Each of a toy's two driven wheels needs a tyre that grips hard floors and climbs a 2 mm step.

- The axle runs 15 mm above the floor.
- The rim is 8 mm wide and 25 mm across in the middle, and tapers to about 24.7 mm near both edges.
- Round its middle runs a ridge, 26.4 mm across and 2 mm wide, with a ramp on each side.
- The wheel turns in a window of the toy's base that leaves room for a radius of 15.7 mm.
- Load: 1.87 N on each tyre. The step takes 14 N mm and a grip coefficient of 0.58.
- The tyre must not creep off the rim in turns on the spot, when it is dragged sideways.
- Fitted by hand, without glue. 400,000 a year.

Grip and fitting by hand both call for something soft and stretchy. A thermoplastic elastomer gives that and can be injection moulded like the toy's other plastics.

The bore is 24.5 mm, 0.5 mm under the middle of the rim and about 0.2 mm under it near the edges. So the tyre sits stretched by 2 percent in the middle and by just under 1 percent near its edges, and grips the wheel. A groove in its bore, smaller than the rim's ridge by the same 0.5 mm, springs over it and holds the tyre against side drag.

The tread is moulded 30 mm across, for the axle's height of 15 mm. The stretch adds about 0.4 mm, which lifts the axle by 0.2 mm and still clears the window. The rubber is 2.75 mm thick, and 2.05 mm over the groove. At 7.6 mm wide, the tyre stops 0.2 mm short of each edge of the rim. Its edges are rounded by 1 mm.

The groove undercuts the mould, but the material is soft enough to be stripped off the plug, so no slide is needed.

The part in CadQuery (millimetres):

```python
"""Tyre. It is stretched over the rim, and its groove sits on the ring."""

import math
import cadquery as cq

PLAY = 0.2
WHEEL_D = 30
WHEEL_W = 8
RIM_D = 25
RIM_RING, TYRE_STRETCH = (26.4, 2), 0.5              # the ring that keeps the tyre on: diameter, width; and how much smaller the tyre's bore is


def tan(degrees):
    return math.tan(math.radians(degrees))


def rim_ring(d):
    """A ridge round the middle of the rim, with a ramp each way."""
    middle, half = WHEEL_W / 2, RIM_RING[1] / 2
    foot = d / 2 - tan(38) * half
    return (
        cq.Workplane("XZ")
        .polyline([(0, middle - half), (foot, middle - half), (d / 2, middle), (foot, middle + half), (0, middle + half)])
        .close()
        .revolve(360, (0, 0), (0, 1))
    )


tyre = (
    cq.Workplane("XY", origin=(0, 0, PLAY))
    .circle(WHEEL_D / 2)
    .extrude(WHEEL_W - 2 * PLAY)
    .edges("%CIRCLE")
    .fillet(1)
    .cut(cq.Workplane("XY").circle((RIM_D - TYRE_STRETCH) / 2).extrude(WHEEL_W))
    .cut(rim_ring(RIM_RING[0] - TYRE_STRETCH))
)

result = tyre
```
